Under four of a drone's motor pods hangs a spray nozzle on a thin rod, and this piece joins the rod's flexible sleeve to the pod. Measured down from the pod's flat underside, the silicone sleeve starts at 6 mm, has a 12.4 mm bore, and is tied round with a cable tie at 16 mm; the 13 mm rod enters the same sleeve from 27 mm on. Rod and piece must not touch, so that the sleeve can bend when crops knock the nozzle. The pod has two M3 threads 24 mm apart, centred on the sleeve's axis, and drain holes 26 mm to each side of that line which must stay open. The hanging parts weigh about 55 g and see three times gravity on landing. Farm chemicals wet everything here. Plan for 8,000 pieces a year.

The load is small: 55 g at three times gravity is 1.6 N. Chemicals, a shaped spigot and 8,000 pieces a year suit injection moulded glass-filled nylon.

A rounded foot plate, 33 × 19 mm and 3 mm thick, takes the two screws. At 9.5 mm to each side it stays well clear of the drain holes.

Below it a collar 17 mm across ends at 6 mm and gives the sleeve a stop. The spigot narrows from 13.3 to 13 mm, so the 12.4 mm sleeve is stretched over it and grips. It is parallel enough for the tie at 16 mm to hold, and its end is tapered to start the sleeve. It stops at 22 mm, which leaves 5 mm of free silicone above the rod as the bending point.

A blind core from the top, 9.4 mm wide and 20 mm deep, leaves the spigot's walls roughly 2 mm thick, so it cools evenly without sink marks. The whole piece leaves a two-part mould with no slides.

CAD program (CadQuery, mm):

```python
"""Nozzle mount. z points up, and z = 0 lies 17 mm above the pod's underside, on which the foot plate sits."""

import cadquery as cq

M3_CLEAR = 3.4
POD_BOTTOM = -17
NOZZLE_SCREW_X = 12
LINK_TOP = -23
ROD_D = 13

foot = (
    cq.Workplane("XY", origin=(0, 0, POD_BOTTOM))
    .slot2D(2 * NOZZLE_SCREW_X + 9, 19)
    .extrude(-3, taper=2)
)

rod = (
    cq.Workplane("XZ")
    .polyline([
        (0, POD_BOTTOM - 3),
        (8.6, POD_BOTTOM - 3),
        (8.5, LINK_TOP),
        (ROD_D / 2 + 0.15, LINK_TOP),
        (ROD_D / 2, LINK_TOP - 14),
        (ROD_D / 2 - 1, LINK_TOP - 16),
        (0, LINK_TOP - 16),
    ])
    .close()
    .revolve(360, (0, 0), (0, 1))
)

bore = (
    cq.Workplane("XY", origin=(0, 0, POD_BOTTOM))
    .circle(9.4 / 2)
    .extrude(-20, taper=1.5)
)

result = (
    foot.union(rod)
    .cut(bore)
    .pushPoints([(NOZZLE_SCREW_X, 0), (-NOZZLE_SCREW_X, 0)])
    .hole(M3_CLEAR, 3)
)
```
